- Carries a quadcopter's flight controller and softens the rotors' vibration, about 114 Hz in a hover, before it reaches the motion sensors.
- Below: a flat deck with four flush screw heads on a 12 mm radius round the pad's middle.
- Above: the controller's case, 41 mm square and 15 g, with a 2.5 mm bevel round its bottom edge.
- Both faces are stuck with adhesive tape, and it must peel off for repairs.
- Height: the next deck is 52.5 mm above this one. The controller with its plugs takes 21.2 mm, and the leads need 12 mm more to bend over.
- 5 a year.

The case's flat bottom is 41 - 2 x 2.5 = 36 mm square, so the pad is 36 mm square. It supports all of the flat and doesn't show beyond it. It also covers the screw heads, which reach 15 mm from the middle.

Foam gets softer as it gets thicker, so I want as much height as there is. The decks leave 52.5 - 21.2 - 12 = 19.3 mm. I take 15 mm, which gives the leads about 4 mm more than they need.

It is one block cut from foam sheet, with corners rounded by 1 mm. How much vibration it stops depends on the foam's grade and has to be tried in a hover. A stiff foam would pass all of the 114 Hz on to so light a controller, or even magnify it.

The model, in CadQuery:

```python
"""Controller pad."""

import cadquery as cq

PAD, PAD_H, PAD_CORNER = 36, 15, 1

result = (
    cq.Workplane("XY")
    .rect(PAD, PAD)
    .extrude(PAD_H)
    .edges("|Z")
    .fillet(PAD_CORNER)
)
```
